This link joins a robot's shoulder to its elbow, on the right side only. x is forward and z up from the shoulder axis; levels count rightward from the robot's middle plane.

- Shoulder reducer: face at level 112, pilot 245 mm; 18 M12 on 212 mm, in sixes at 12° pitch about 90°, 210° and 330°; 10 mm pin at z −106.
- Elbow reducer at z 900: face at level 130, pilot 165 mm; 12 M10 on 140 mm, in fours at 17° about 270°, 30° and 150°; 10 mm pin 70 mm above its axis.
- M8 dampers: x ±20.5, z 215, level 113; x 126, z 310, level 185.
- Elbow stop: a 54 mm ring on the forearm side, at levels 110 to 126, 142 mm from the elbow axis at 50°, stops 77° down and 182° up.
- Cable clamps at level 245: M6 pairs, 46 mm apart, at (−14, 146) and (−22, 756), the latter turned −22°.
- Peak bending 6,500 N m; twist 4,500 N m, from axis 1 at its peak with the arm upright. Coolant. 1,000 yearly.

Bending and twist together call for a box section. I cast it in ductile iron over one long core, with 9 mm walls. It is 110 mm deep and tapers from 135 to 100 mm half width, as the bending falls toward the elbow. The straight parts of the edge walls alone, 47 × 9 mm and 213 mm apart two thirds of the way up, would see 72 MPa there at the full peak.

The reducer screws clamp flanges 30 and 20 mm thick inside the box. Curved windows in the outer wall, one over each group, let the driver in. Two more openings in the inner wall hold the core and let the sand out. Between them the twist shears the closed box by about 13 MPa. Beside the upper one, a 53 × 9 mm strip of the inner wall alone would bend at about 100 MPa; even with the 72 MPa above, that is 172 MPa, and ductile iron 400-15 yields at 250.

A block at z 190 to 240 carries the two shoulder dampers. Two 40 mm pegs at 251° and 314° about the elbow stop the ring: 19° from its centre at contact is 47 mm, the sum of both radii. Both reducer seats are milled from the same side in one set-up, which keeps the axes parallel.

CAD program (build123d, mm):

```python
"""Lower arm."""

from functools import cache
from math import acos, atan2, cos, degrees, hypot, pi, radians, sin, tan
from typing import NamedTuple
from build123d import *

TOP, SIDE, FRONT = Plane.XY, Plane.XZ, Plane.YZ  # their levels rise upward, to the right and forward
CENTRE = [(0, 0)]
COARSE = {3: 0.5, 4: 0.7, 5: 0.8, 6: 1, 8: 1.25, 10: 1.5, 12: 1.75, 16: 2}
EDGE = 0.5  # lead-in on seats and shaft ends
STOCK = 3  # on cast faces that are machined


class Holes(NamedTuple):
    """Like holes that start at a level of a plane, entered from its upper (way 1) or lower side."""
    plane: Plane
    level: float
    way: int
    points: list
    d: float
    depth: float
    kind: str = "through"  # or drilled, blind, tap, tap through, ream, dowel, bore, face
    seat: float = 0  # spot face or counterbore
    above: float = 0  # how far metal stands above the level
    pitch: float = 0  # of a fine thread

    def places(self, lift=0):
        flip = Rot(0 if self.way > 0 else 180, 0, 0)
        return [self.plane.location * Pos(u, v, self.level) * flip * Pos(0, 0, lift) for u, v in self.points]


class Reducer(NamedTuple):
    """A cycloidal unit, from its output face inward."""
    output: float
    length: float
    body: float
    body_span: tuple
    flange: float
    flange_span: tuple
    hollow: float
    case_points: list
    case_screw: float
    output_points: list
    output_screw: float
    dowel: list


def polar(r, angle, about=(0, 0)):
    return about[0] + r * cos(radians(angle)), about[1] + r * sin(radians(angle))


def ring(d, count, first=0, about=(0, 0)):
    return [polar(d / 2, first + 360 * k / count, about) for k in range(count)]


def three_groups(d, count, step, first):
    return [polar(d / 2, first + 120 * g + step * (k - (count - 1) / 2)) for g in range(3) for k in range(count)]


def moved(points, to):
    return [(u + to[0], v + to[1]) for u, v in points]


def oblong(u0, u1, v0, v1, r):
    """The four corner discs of a rounded rectangle."""
    return [(u0 + r, v0 + r, r), (u1 - r, v0 + r, r), (u1 - r, v1 - r, r), (u0 + r, v1 - r, r)]


def curved_slot(r, middle, half, width):
    """The four discs of a slot that follows a circle about the origin."""
    return [(*polar(r, middle - half), width / 2), (0, 0, r + width / 2 - 0.1), (*polar(r, middle + half), width / 2), (0, 0, width / 2 - r + 0.1)]


LOWER_ARM = 900
REDUCER_2 = Reducer(245, 120, 284, (8, 108), 325, (27, 52), 50, ring(306, 16, 11.25), 12, three_groups(212, 6, 12, 90), 12, [polar(106, -90)])
REDUCER_3 = Reducer(165, 72, 182, (7, 66), 221, (20, 38), 36, ring(202, 12, 15), 10, three_groups(140, 4, 17, -90), 10, [polar(70, 90)])
SYNC = 6  # each axis stands at zero when a gauge plate this thick enters the sync notches on both sides of it
CLAMP_PITCH = 46
STOP_2_RADIUS = 215
PEG = 30
ARM_SEAT_2, ARM_SEAT_3, ARM_INNER, ARM_PARTING, ARM_OUTER = 112, 130, 135, 185, 245
ARM_WALL = 9
ELBOW = (0, LOWER_ARM)
BEAM = [(0, 0, 135), (*ELBOW, 100)]
BEAM_SKIN = [(ARM_INNER, BEAM, 24, 16), (158, BEAM, 1.5, 24), (ARM_PARTING, BEAM), (205, BEAM, 1.5, 36), (ARM_OUTER, BEAM, 42, 36)]
BEAM_ROOM = [(ARM_INNER + ARM_WALL, BEAM, 28, 8), (162, BEAM, ARM_WALL + 1.5, 15), (ARM_PARTING, BEAM, ARM_WALL), (201, BEAM, ARM_WALL + 1.5, 27), (ARM_OUTER - ARM_WALL, BEAM, 46, 27)]
HUB_2 = [(150, 132), (176, ARM_SEAT_2 - STOCK), (236, ARM_SEAT_2 - STOCK), (239, 104), (268, 104, 3), (272, 150, 30), (290, 172, 8), (291, ARM_PARTING), (289, 196, 5), (240, 199)]
HUB_3 = [(90, 138), (104, ARM_SEAT_3 - STOCK), (156, ARM_SEAT_3 - STOCK), (159, 122), (200, 122, 3), (203, 160, 30), (215, 174, 8), (216, ARM_PARTING), (214, 196, 4), (170, 199)]
HUB_3_PAD = [(190, 140), (186, 153)]
ARM_WINDOWS = [oblong(-32, 32, z - 43, z + 43, 26) for z in (430, 620)]
STOP_BLOCK = [(90, oblong(-20, 20, 190, 240, 5)), (140, oblong(-21, 21, 186, 246, 5))]
STOP_WINGS = [[(100, oblong(-32, 32, 241, 253, 5)), (140, oblong(-100, 100, 239, 257, 5))], [(104, oblong(-24, 24, 180, 192, 5)), (140, oblong(-46, 46, 176, 193, 5))]]
ARM_BADGE, ARM_RIM, ARM_RELIEF = [(-22, 292, 13), (22, 292, 13)], 8, 2.5
SYNC_PAD, SYNC_FACE = oblong(-26, 26, -151, -130, 4), -148
ELBOW_SYNC_PAD = oblong(-12, 12, LOWER_ARM - 140, LOWER_ARM - 112, 5)
ARM_SYNCS = [Holes(SIDE, STOP_BLOCK[0][0], -1, [(0, 184), (0, 246)], SYNC, 3), Holes(SIDE, 128, -1, [(0, LOWER_ARM - 145), (0, LOWER_ARM - 107)], SYNC, 3)]
STOP_3_RADIUS, STOP_3_PEG = 142, [(40, 113, 2), (43, ARM_PARTING), (41, ARM_PARTING + 6, 3)]
STOP_3_POINTS = [polar(STOP_3_RADIUS, angle, ELBOW) for angle in (251, 314)]
EDGE_BUFFER = (126, 310)
ARM_CLAMPS = [((-14, 146), 0), ((-22, 756), -22)]
ARM_LUGS = [(x, z) for z in (190, 480) for x in (-56, 56)]
ARM_LUG_LEVEL = ARM_OUTER + 7
ARM_FACE_2 = Holes(SIDE, ARM_SEAT_2 - 5, -1, CENTRE, 280, 0, "face", above=5)
ARM_FACE_3 = Holes(SIDE, ARM_SEAT_3 - 5, -1, [ELBOW], 210, 0, "face", above=5)
ARM_PILOT_2 = Holes(SIDE, ARM_SEAT_2 - 5, -1, CENTRE, REDUCER_2.output, 5, "bore")
ARM_PILOT_3 = Holes(SIDE, ARM_SEAT_3 - 5, -1, [ELBOW], REDUCER_3.output, 5, "bore")
ARM_BOLTS_2 = Holes(SIDE, 142, 1, REDUCER_2.output_points, 13.5, 30, seat=20, above=20)
ARM_BOLTS_3 = Holes(SIDE, 150, 1, moved(REDUCER_3.output_points, ELBOW), 11, 20, seat=20, above=12)
ARM_DOWEL_2 = Holes(SIDE, ARM_SEAT_2, -1, REDUCER_2.dowel, 10, 11, "dowel")
ARM_DOWEL_3 = Holes(SIDE, ARM_SEAT_3, -1, moved(REDUCER_3.dowel, ELBOW), 10, 11, "dowel")
ARM_CENTRES = Holes(SIDE, ARM_OUTER, 1, [(0, 0), ELBOW], 9, 116)
ARM_LUG_TAPS = Holes(SIDE, ARM_LUG_LEVEL, 1, ARM_LUGS, 8, 18, "tap through", 28, 4)
ARM_DRAINS = Holes(SIDE, ARM_INNER, -1, ARM_LUGS, 6.8, ARM_WALL)
ARM_CLAMP_TAPS = Holes(SIDE, ARM_OUTER, 1, [p for at, turn in ARM_CLAMPS for p in ring(CLAMP_PITCH, 2, turn, at)], 6, 11, "tap through")
ARM_BUFFERS = [Holes(FRONT, way * 20.5, way, [(-113, STOP_2_RADIUS)], 8, 21, "tap through") for way in (1, -1)] + [Holes(FRONT, EDGE_BUFFER[0], 1, [(-ARM_PARTING, EDGE_BUFFER[1])], 8, 16, "tap through")]


def belt_points(discs, inset=0):
    """Where a belt round the discs (u, v, r), taken anticlockwise, runs onto, over and off each; a negative r is an inside corner."""
    discs = [(u, v, r - inset) for u, v, r in discs]
    normals = [atan2(b[1] - a[1], b[0] - a[0]) - acos((a[2] - b[2]) / hypot(b[0] - a[0], b[1] - a[1])) for a, b in zip(discs, discs[1:] + discs[:1])]
    arcs = []
    for k, (u, v, r) in enumerate(discs):
        wrap = (normals[k] - normals[k - 1]) % (2 * pi) - (2 * pi if r < 0 else 0)
        arcs.append([polar(r, degrees(normals[k - 1] + wrap * t), (u, v)) for t in (0, 0.5, 1)])
    return arcs


def belt(discs, inset=0):
    arcs = belt_points(discs, inset)
    return Face(Wire([e for a, b in zip(arcs, arcs[1:] + arcs[:1]) for e in (Edge.make_three_point_arc(*a), Edge.make_line(a[2], b[0]))]))


def cornered(points):
    """A polygon whose corners (u, v) may carry a radius."""
    face = Face(Wire.make_polygon([p[:2] for p in points]))
    for u, v, r in (p for p in points if len(p) > 2):
        face = face.fillet_2d(r, [face.vertices().sort_by_distance((u, v, 0))[0]])
    return face


def spun(points, plane=TOP, at=(0, 0), hollow=False):
    """A body of revolution through points (diameter, level, corner radius)."""
    ends = [] if hollow else [(0, points[-1][1]), (0, points[0][1])]
    section = cornered([(p[0] / 2, *p[1:]) for p in list(points) + [e for e in ends if e not in points]])
    return plane.location * Pos(*at) * Solid.revolve(Plane.XZ * section, 360, Axis.Z)


def rod(d, start, end, plane=TOP, at=(0, 0)):
    return plane.location * Pos(*at, min(start, end)) * Solid.make_cylinder(d / 2, abs(end - start))


def prism(face, start, end, plane=TOP):
    return Solid.extrude(plane.offset(start) * face, plane.z_dir * (end - start))


def stack(rows, plane=TOP):
    """A drafted body lofted through rows (level, discs, inset, radius of the blend at that level)."""
    solid = Solid.make_loft([Pos(0, 0, row[0]) * belt(*row[1:3]).outer_wire() for row in rows], ruled=True)
    for level, _, _, radius in (row for row in rows if len(row) > 3):
        solid = solid.fillet(radius, [e for e in solid.edges() if all(abs((e @ t).Z - level) < 1e-4 for t in (0, 0.5, 1))])
    return plane.location * solid


def cut(*tools):
    add(list(tools), mode=Mode.SUBTRACT, clean=False)


def pitch_of(holes):
    return holes.pitch or COARSE[holes.d]


def pilot_of(holes):
    """The drill that goes before a tap or reamer, and how deep its full diameter runs."""
    if "tap" in holes.kind:
        return round(holes.d - pitch_of(holes) + 0.01, 1), holes.depth + 2 * pitch_of(holes)
    return (holes.d - 0.2, holes.depth + 1.5) if holes.kind == "ream" else (holes.d, holes.depth)


def drill(*patterns):
    """Holes with their spot faces, lead-ins and drill points."""
    tools = []
    for h in patterns:
        mouth = [(h.seat, h.above), (h.seat, 0)] if h.seat else [(h.d, h.above + 1)]
        if h.kind in ("bore", "ream", "dowel"):
            mouth = (mouth if h.seat else [(h.d + 2 * EDGE, 0.5)]) + [(h.d + 2 * EDGE, 0), (h.d, -EDGE)]
        elif h.seat:
            mouth.append((h.d, 0))
        points = mouth + [(h.d, -h.depth - ("through" in h.kind))]
        if h.kind in ("drilled", "tap", "ream", "blind", "dowel"):
            d, depth = pilot_of(h)
            points += [(d, -h.depth), (d, -depth)] * (d < h.d) + [(0, -depth - d / 2 * tan(radians(20)))]
        tools += [place * spun(points) for place in h.places()]
    cut(*tools)


def notch(*marks):
    """Cuts of an end mill that runs between two points."""
    for h in marks:
        cut(prism(belt([(*at, h.d / 2) for at in h.points]), h.level - h.way * h.depth, h.level + h.way * (h.above + 1), h.plane))


def peg(at, root, tip, d=PEG):
    return spun([(d + abs(tip - root) * 0.04, root), (d, tip, 3)], SIDE, at)


def screw_windows(reducer, about, first, width):
    """Curved windows in the outer wall, one over each group of screws."""
    r = hypot(*reducer.output_points[0])
    half = (first - degrees(atan2(*reducer.output_points[0][::-1]))) % 360
    window = curved_slot(r, 0, half, width)
    body = stack([(165, window, 1), (ARM_PARTING, window), (ARM_OUTER + 30, window, 2)])
    return [SIDE.location * Pos(*about) * Rot(0, 0, first + 120 * k) * body for k in range(3)]


@cache
def arm_skin():
    with BuildPart() as skin:
        add(stack(BEAM_SKIN, SIDE))
        add([spun(HUB_2, SIDE), spun(HUB_3, SIDE, ELBOW)])
        cut(spun([(110, 120), *HUB_3[1::-1]], SIDE, ELBOW))
        add([stack(STOP_BLOCK, SIDE), stack([(170, SYNC_PAD, 0.4), (ARM_PARTING, SYNC_PAD), (194, SYNC_PAD, 0.4)], SIDE)])
        add([spun(STOP_3_PEG, SIDE, at) for at in STOP_3_POINTS])
        add([peg(at, 225, ARM_LUG_LEVEL + 2, 22) for at in ARM_LUGS])
        add([stack(rows, SIDE) for rows in (*STOP_WINGS, [(ARM_SYNCS[1].level, ELBOW_SYNC_PAD), (140, ELBOW_SYNC_PAD, -1)])])
        add([stack([(ARM_INNER - ARM_RELIEF, pad, -rim), (ARM_INNER + 1, pad, -rim - 3)], SIDE) for pad, rim in [(ARM_BADGE, 0)] + [(window, ARM_RIM) for window in ARM_WINDOWS]])
        add(spun([(46, EDGE_BUFFER[0] - 14), (42, EDGE_BUFFER[0])], FRONT, (-ARM_PARTING, EDGE_BUFFER[1])))
    return skin.part


@cache
def arm_room():
    with BuildPart() as room:
        add(stack(BEAM_ROOM, SIDE))
        cut(spun(HUB_3_PAD, SIDE, ELBOW))
        add(screw_windows(REDUCER_2, (0, 0), 90, 34) + screw_windows(REDUCER_3, ELBOW, -90, 30))
        for window in ARM_WINDOWS:
            add(stack([(100, window, 1.5), (155, window)], SIDE))
    return room.part


skin, room = arm_skin(), arm_room()
with BuildPart() as arm:
    add(skin)
    cut(room, rod(100, SYNC_FACE - 10, SYNC_FACE, at=(0, -ARM_PARTING)))
    drill(ARM_FACE_2, ARM_FACE_3, ARM_PILOT_2, ARM_PILOT_3, ARM_BOLTS_2, ARM_BOLTS_3, ARM_DOWEL_2, ARM_DOWEL_3)
    drill(ARM_CENTRES, ARM_DRAINS, ARM_LUG_TAPS, ARM_CLAMP_TAPS, *ARM_BUFFERS)
    notch(*ARM_SYNCS)

result = arm.part
```
